The finger hook of a hand-held pipette is hollow and open on top, and this piece closes it so that the surface can be wiped with 70% ethanol. Measured forward from the pipette's axis, the hook offers a recess 16.6 mm wide at 10.3 mm, narrowing to 8.6 mm at 35.8 mm; its arched floor is highest at about 19.5 mm, falls nearly 9 mm towards the tip, and is only a ledge, about 1 mm wide along the sides, round the hollow. Two bosses at 15.5 and 25 mm have holes of 2 mm, parallel to the axis, which end 3.1 mm below the floor's highest point; the piece carries only handling loads at 4 to 40 °C, and 100,000 are needed a year.

Only handling loads this cover, so it is a plain curved shell 1.3 mm thick that follows the arched floor. Its outline is 0.1 mm inside the recess at the sides and root, and 0.4 mm at the tip, so it drops in without force.

Two pegs of 1.84 mm enter the 2 mm holes. Being 9.5 mm apart, they fix both place and angle, and 0.08 mm a side allows for moulding error. They end 0.3 mm above the bottoms of the holes, so the shell rests on the ledge and not on its pegs.

I glue it down. Snaps would need undercuts in the shell and in the hook, while this shape opens straight along the pegs in a simple two-part mould. At 100,000 a year that suits injection moulding. ASA serves for the temperature and the wiping; the glued joint is to be tested with ethanol.

The part in CadQuery (millimetres):

```python
"""Hook cover.

Z runs forward from the pipette's axis. X points up, parallel to that axis; the highest point of the recess's floor is at X = 211."""

import cadquery as cq

COVER_TOP = [(210.6, 10.4), (212.3, 19.5), (211.5, 26.2), (208.7, 31.3), (202.9, 35.4)]
COVER_HALF, COVER = (8.2, 4.2), 1.3
PEGS, PEG_D, PEG_X = (15.5, 25), 2, 208.2


def over_cover(inset):
    """All that lies above the cover's face, lowered by inset."""
    edge = cq.Edge.makeSpline([cq.Vector(*p) for p in COVER_TOP])
    points = []
    for k in range(13):
        p, t = edge.positionAt(k / 12), edge.tangentAt(k / 12)
        points.append((p.x - t.y * inset, p.y + t.x * inset))
    x, z = COVER_TOP[-1]
    return (
        cq.Workplane("XZ", origin=(0, 10, 0))
        .spline(points)
        .lineTo(x + 1, z + 2)
        .lineTo(220, z + 2)
        .lineTo(220, 8)
        .lineTo(COVER_TOP[0][0] - 2, 8)
        .close()
        .extrude(20)
    )


def make_hook_cover():
    (root, tip), low, high = COVER_HALF, COVER_TOP[0][1], COVER_TOP[-1][1]
    cover = (
        cq.Workplane("YZ", origin=(198, 0, 0))
        .polyline([(-root, low), (root, low), (tip, high), (-tip, high)])
        .close()
        .extrude(216 - 198)
        .edges("|X and <Z")
        .fillet(1.5)
        .edges("|X and >Z")
        .fillet(2)
    )
    pegs = (
        cq.Workplane("YZ", origin=(PEG_X, 0, 0))
        .pushPoints([(0, z) for z in PEGS])
        .circle(PEG_D / 2 - 0.08)
        .extrude(216 - PEG_X)
    )
    return cover.intersect(over_cover(COVER)).union(pegs).cut(over_cover(0))


result = make_hook_cover()
```
